Inside a toy's battery case, a contact joins the plus of one AA cell to the minus of the next; 60,000 are needed a year. The cells' axes are 14.8 mm apart and 7.15 mm above the case's floor. At the minus, a coil spring of 4.0 mm inner diameter has to be centred and soldered, and it presses with 4.3 N. The contact drops into a slot 0.3 mm wide at the floor, with plastic dividers 28.4 mm apart that reach 4.4 mm up from it, and must stay there when the cells are out. There is 15.2 mm of height. Current is 0.4 A in steady running and up to 2 A for a moment. A lead of up to 1.2 mm may have to be soldered near the top.

The contact has to conduct, stay put and take solder at a very low price. Steel strip 0.3 mm thick, stamped and nickel-plated, does all three. Over the 14.8 mm between the cells its resistance is about 0.5 milliohm, so brass would gain nothing.

The plate is 28 mm wide and 14.4 mm high. Each side has a barb 0.25 mm proud and 3.6 mm up, where the dividers still reach. Over the barbs it measures 28.5 mm, so they bite into the 28.4 mm slot.

Two equal dimples, 0.8 mm high, stand on the cells' axes. One meets a cell's plus. The other, 3.8 mm across its foot, centres the spring. As they are alike, the plate suits either order of plus and minus.

A 1.6 mm hole near each top corner takes a lead.

CAD program (CadQuery, mm):

```python
"""Bridge contact, drawn lying down: its back is on z = 0, and its foot, which stands on the case's floor, is on y = 0."""

import cadquery as cq
from math import copysign

CELL_D = 14.3
CELL_STEP = 14.8
CONTACT_THICK, CONTACT_HEIGHT, CONTACT_WIDTH, CONTACT_HOLE = 0.3, 14.4, 13.2, 1.6
BARB, BARB_YS = 0.25, (2, 3.6, 4)
DIMPLE_D, DIMPLE_HEIGHT = 2.2, 0.8  # meets a cell's plus, or centres a spring


def turned(*profile):
    """A solid of revolution about z, from (radius, z) corners."""
    return cq.Workplane("XZ").polyline(profile).close().revolve(360, (0, 0, 0), (0, 1, 0))


def contact_width(cells):
    return CONTACT_WIDTH + (cells - 1) * CELL_STEP


def dimples(cells):
    return [((k - (cells - 1) / 2) * CELL_STEP, CELL_D / 2) for k in range(cells)]


def contact_holes(cells):
    """Pilot holes along the top edge; a lead is soldered into one."""
    return [(way * (contact_width(cells) / 2 - 1.8), CONTACT_HEIGHT - CONTACT_HOLE) for way in (1, -1)]


def barb(edge):
    """A barb's corners on the edge at that x, from the foot upward."""
    return list(zip((edge, edge + copysign(BARB, edge), edge), BARB_YS))


cells = 2

r, h = DIMPLE_D / 2, DIMPLE_HEIGHT
dimple = turned((0, 0), (r + h, 0), (r, h), (0, h))

edge = contact_width(cells) / 2
outline = [
    (-edge, 0),
    (edge, 0),
    *barb(edge),
    (edge, CONTACT_HEIGHT),
    (-edge, CONTACT_HEIGHT),
    *barb(-edge)[::-1],
]
part = (
    cq.Workplane("XY")
    .polyline(outline)
    .close()
    .pushPoints(contact_holes(cells))
    .circle(CONTACT_HOLE / 2)
    .extrude(CONTACT_THICK)
)
for x, y in dimples(cells):
    part = part.union(dimple.translate((x, y, CONTACT_THICK))).cut(dimple.translate((x, y, 0)))

result = part
```
